A small quadcopter sends its picture at 5.8 GHz through an upright dipole. This part is the dipole's lower half. The upper half is the cable's own core, bared for 12.5 mm.

Take the part's top end, on its axis, as datum. A coaxial cable 1.13 mm in diameter comes up the axis from below and passes the datum. Its braid is soldered to the part there and nowhere lower; below that joint, metal and cable must stay apart. A clear tube of 4.8 mm bore slides over the whole and is shrunk with hot air, so nothing sharp may cut it.

The cable alone carries the part, through knocks and tumbles, so keep it light. Dry air, 20,000 a year.

A quarter wave at 5.8 GHz is 300/5.8/4 = 12.9 mm. A thick conductor in a plastic cover resonates somewhat shorter, so the sleeve is 12 mm long; its tuning is to be measured.

Free-cutting brass C360 turns quickly from bar and takes solder, and nickel plating keeps it from tarnishing. At 4.2 mm outside diameter it slips into the 4.8 mm tube before shrinking.

A 2.8 mm bore, 9 mm deep from the open lower end, leaves 0.8 mm of air round the cable and a 0.7 mm wall. The drill's point is left as it comes. A 1.25 mm hole through the closed end centres the cable and gives the braid its solder joint. The top edge is rounded to 1.2 mm so that the shrunk tube is not cut. The tube shrinks in over the outer edge of the open lower end too, and a sharp corner can cut it there. That edge is therefore rounded to 0.3 mm, which leaves 0.4 mm of the 0.7 mm wall flat at the end. The piece weighs about 0.9 g.

The part in OpenSCAD (millimetres):

```openscad
// Antenna sleeve. The origin is on the axis at the open lower end, z up; the brief's datum, the top end, is at z = 12.

$fn = 96;

SLEEVE_D = 4.2;
SLEEVE_L = 12;
SLEEVE_BORE = 2.8;
SLEEVE_DEPTH = 9;
SLEEVE_HOLE = 1.25;
SLEEVE_DOME = 1.2;
SLEEVE_EDGE_R = 0.3;  // round the open lower end, where the tube shrinks in too

eps = 0.01;
r = SLEEVE_D / 2;

// points of a quarter arc, counterclockwise from the angle start
function quarter(centre, radius, start, steps = 24) =
    [for (i = [0:steps])
        let (a = start + 90 * i / steps)
        centre + radius * [cos(a), sin(a)]];

module body() {
    rotate_extrude()
        polygon(concat(
            [[0, 0]],
            quarter([r - SLEEVE_EDGE_R, SLEEVE_EDGE_R], SLEEVE_EDGE_R, -90),
            quarter([r - SLEEVE_DOME, SLEEVE_L - SLEEVE_DOME], SLEEVE_DOME, 0),
            [[0, SLEEVE_L]]
        ));
}

// drilled, with the drill's point
module bore() {
    rotate_extrude()
        polygon([
            [0, -eps],
            [SLEEVE_BORE / 2, -eps],
            [SLEEVE_BORE / 2, SLEEVE_DEPTH],
            [0, SLEEVE_DEPTH + SLEEVE_BORE / 2 / tan(59)]
        ]);
}

difference() {
    body();
    bore();
    translate([0, 0, SLEEVE_DEPTH / 2])
        cylinder(d = SLEEVE_HOLE, h = SLEEVE_L);
}
```
